Each end of a robot's two levelling rods has a joint ball with a 20 mm bore, 25 mm wide and 24.4 mm across its end faces, which must be held beside a boss and take up to 1.9 kN across its middle, in either direction. A 6 mm spacer ring lies between ball and boss, the boss has a 20 mm hole 15 mm deep, and an M12 screw runs through the middle of everything, with a head or nut 18 mm across that bears on this part and clamps with about 32 kN. With four joints on each of 300 robots, 1,200 are needed a year.

The screw should clamp and the pin should locate, so this is a hollow pin with a head, turned from 42CrMo4 bar that is sold quenched and tempered. It needs no heat treatment afterwards, only tumbling and blackening.

The 45 mm shank passes ball and spacer and enters the boss by 14 mm, 1 mm short of the hole's floor. The clamping force therefore goes through ball and spacer and never jams the pin. The shank is 0.02 mm under 20 mm, to slide in by hand.

The bore is 13 mm for the M12 screw. The fillet under a screw's head can be 13.7 mm across and would ride on a sharp edge, so the bore has a 0.5 mm chamfer at the head's face, which opens it to 14 mm. At the boss, 18.5 mm from the ball's middle, 1.9 kN bends the hollow section with 35 N m, or 54 MPa.

The head is 28 mm wide, to cover the ball's end face, and 4 mm thick. The screw's 32 kN shears it at 32,000/(π × 20 × 4) = 127 MPa and presses on its face hardest under a nut, which may bear on only 16.6 mm, round the chamfer's 14 mm: 32,000/(π/4 × (16.6² − 14²)) = about 510 MPa. That is too much for mild steel, but not for this 42CrMo4, which yields at about 750 MPa.

The part in CadQuery (millimetres):

```python
"""Rod pin."""

import cadquery as cq

LEAD = 0.5  # lead-in chamfer of seats and shafts
PLAY = 0.04  # off the diameter of spigots and slip fits; this pin's shank takes half of it
BALL_W = 25
PIN_D = 20
PIN_HEAD = 28
PIN_HEAD_T = 4
PIN_SEAT = 14
SPACER_T = 6
PIN_BORE, BORE_EDGE = 13, 0.5  # the chamfer, at the head's face, clears the fillet under the screw's head

result = (
    cq.Workplane("XY")
    .circle(PIN_HEAD / 2)
    .extrude(PIN_HEAD_T)
    .faces("<Z")
    .edges()
    .chamfer(LEAD)
    .faces(">Z")
    .workplane()
    .circle((PIN_D - PLAY / 2) / 2)
    .extrude(BALL_W + SPACER_T + PIN_SEAT)
    .faces(">Z")
    .edges()
    .chamfer(LEAD)
    .faces(">Z")
    .workplane()
    .hole(PIN_BORE)
    .faces("<Z")
    .edges(cq.selectors.RadiusNthSelector(0))
    .chamfer(BORE_EDGE)
)
```
